A desk ornament has four clear acrylic uprights that carry magnets and a floating rotor. This part joins them and stands on the desk.

- Uprights: each 5 mm thick, standing across the length, with a tenon 24 mm wide on the centre line. Their mid-planes lie 5.0 and 50.2 mm either side of the middle.
- Their shoulders rest on the part's top face and reach up to 18.3 mm from the centre line.
- The tenons reach 6.2 mm below the shoulders and must not touch the desk.
- The uprights are cemented in for good and must stand square.
- The whole weighs 140 g, with its centre of mass 27 mm above the desk. It must not tip at 20 degrees.
- Room: 130 x 80 mm.
- Indoors, up to 50 °C; the part must look as clear as the uprights.
- 1,000 a year.

The uprights are acrylic and get cemented, so the base is clear cast acrylic too. Laser cutting gives glossy edges and needs no mould at 1,000 a year.

The plate is 112 x 38 x 7 mm. The 38 mm width supports the shoulders, which span 36.6 mm. Tipping asks for less: 27 x tan 20° is 10 mm of half-width, and there are 19 mm. The 7 mm thickness leaves the tenons 0.8 mm short of the desk, a reserve for sheet that comes thin. It does not cover the whole tolerance: cast 7 mm sheet may be 1.1 mm under size, and at 5.9 mm the tenons would stand 0.3 mm proud of the underside. So each sheet is gauged before cutting, and none under 6.4 mm is used.

Four through slots of 24.2 x 5.2 mm give the tenons 0.2 mm of play for gap-filling cement. The length leaves a 3.2 mm web outside each end slot; the two middle slots are 4.8 mm apart. The corners are clipped by 3.5 mm. The plate is annealed before cementing, because cement can craze stressed laser-cut edges.

The part in FreeCAD (millimetres):

```python
"""Base."""

import FreeCAD as App
import Part
from FreeCAD import Vector

SHEET = 5  # cast sheet varies: set to the lot in hand, and the slots follow
BASE_L, BASE_W, BASE_T, BASE_CLIP = 112, 38, 7, 3.5
TENON_W = 24
SLOT_PLAY = 0.2  # room for gap-filling cement
FIXED_RING_T = 3
RING_Y = 41.5
NUT_T = 3.2
PLATE_Y = RING_Y + FIXED_RING_T + NUT_T
YOKE_GAP = 5
UPRIGHTS_Y = [side * y for y in (PLATE_Y + SHEET / 2, (YOKE_GAP + SHEET) / 2) for side in (-1, 1)]

base = Part.makeBox(BASE_W, BASE_L, BASE_T, Vector(-BASE_W / 2, -BASE_L / 2, 0))
base = base.makeChamfer(BASE_CLIP, [e for e in base.Edges if e.BoundBox.ZLength > BASE_T / 2])

slot_w, slot_l = TENON_W + SLOT_PLAY, SHEET + SLOT_PLAY
slots = [
    Part.makeBox(slot_w, slot_l, BASE_T, Vector(-slot_w / 2, y - slot_l / 2, 0))
    for y in UPRIGHTS_Y
]

result = base.cut(slots)
Part.show(result)
```
